Each side of a wheeled ball launcher has a castor on a bar that pulls out to widen the stance. 4,000 bars a year. Distances run outward from the machine's centre line with the bar pushed in.

- The bar lies on a steel plate that ends at 131 mm, in a channel 32 mm wide. The column's side stands at 35 mm.
- An M6 clamping stud stands fixed at 122 mm. The bar slides out by 50 mm and must stop at both ends without coming off.
- Castor: M8 threaded stem at 165 mm, on the bar's middle line, with a nut below. Its wheel trails by 13 mm in any direction.
- A cover sits on the outer end, held by two 3.5 mm screws from below at 165 mm, 19.5 mm to each side of the middle line.
- Load: 60 N upward at the wheel, with the bar pulled out. Indoor use, damp floors.

Pulled out, the castor stands at 215 mm and its wheel can trail another 13 mm outward. The upward load lifts the bar off the plate's edge, so the clamping stud holds it down. The lever from there is 106 mm, and 60 N gives 6.4 N m.

I take 5 mm mild steel, 31 mm wide. At the stud the slot leaves 24.8 mm of width: 6,360 / (24.8 x 5² / 6) = 62 MPa, far below the steel's 235 MPa yield.

The slot is 6.2 mm wide and 56.2 mm long, so its own ends stop on the stud after the 50 mm of travel. The inner end stays at 40 mm, clear of the column. The outer end widens to 55 mm to take the cover's two screws.

All of this is one flat laser-cut profile. The M8 thread is tapped straight into the bar and the nut locks it. Zinc plating follows, against damp floors.

The model, in build123d:

```python
"""Outrigger bar."""

import math
from build123d import *

DRAFT = 1
CLEAR_35 = 4
CASTOR_Y = 165
LEG_TRAVEL = 50
HUMP_OFF = 19.5
BAR_W, BAR_T, BAR_IN, LEG_KNOB_Y = 31, 5, 40, 122
LEG_SCREWS = [(-HUMP_OFF, -CASTOR_Y), (HUMP_OFF, -CASTOR_Y)]
ADD = Mode.ADD
CUT = Mode.SUBTRACT
UP = (Align.CENTER, Align.CENTER, Align.MIN)


def outline(*corners):
    """A polygon; a corner (x, y, radius) is rounded."""
    with BuildSketch() as sketch:
        Polygon(*[c[:2] for c in corners], align=None)
        for radius in {c[2] for c in corners if len(c) > 2 and c[2]}:
            fillet([v for v in sketch.vertices() if any(c[2:] == (radius,) and math.dist(c[:2], (v.X, v.Y)) < 1e-6 for c in corners)], radius)
    face = sketch.face()
    return face if face.normal_at().Z > 0 else -face


def rise(profile, z0, z1, mode=ADD, draft=DRAFT, plane=Plane.XY):
    """Extrudes a profile from z0 to z1; it narrows toward z1 by the draft."""
    way = (0, 0, abs(z1 - z0))
    solid = Solid.extrude_taper(profile, way, draft) if draft else Solid.extrude(profile, way)
    add(plane.location * Pos(0, 0, z0) * (solid if z1 > z0 else solid.mirror(Plane.XY)), mode=mode)


def rounds(places, d, z0, z1, mode=ADD, plane=Plane.XY):
    with Locations(*[plane.location * Pos(x, y, min(z0, z1)) for x, y in places]):
        Cylinder(d / 2, abs(z1 - z0), align=UP, mode=mode)


def holes(places, d, z0, z1, plane=Plane.XY):
    rounds(places, d, z0, z1, CUT, plane)


head = HUMP_OFF + 8
with BuildPart() as bar:
    rise(outline(*[(s * x, y, r) for s in (1, -1) for x, y, r in [(head, -CASTOR_Y - 13, 4), (head, -CASTOR_Y + 8, 4), (BAR_W / 2, -CASTOR_Y + 8, 2), (BAR_W / 2, -BAR_IN, 4)][::s]]), 0, BAR_T, draft=0)
    with BuildSketch():
        with Locations((0, -LEG_KNOB_Y + LEG_TRAVEL / 2)):
            SlotOverall(LEG_TRAVEL + 6.2, 6.2, rotation=90)  # its ends stop on the knob's stud
    extrude(amount=BAR_T, mode=CUT)
    holes(LEG_SCREWS, CLEAR_35, 0, BAR_T)
    holes([(0, -CASTOR_Y)], 8, 0, BAR_T)  # M8

result = bar.part
```
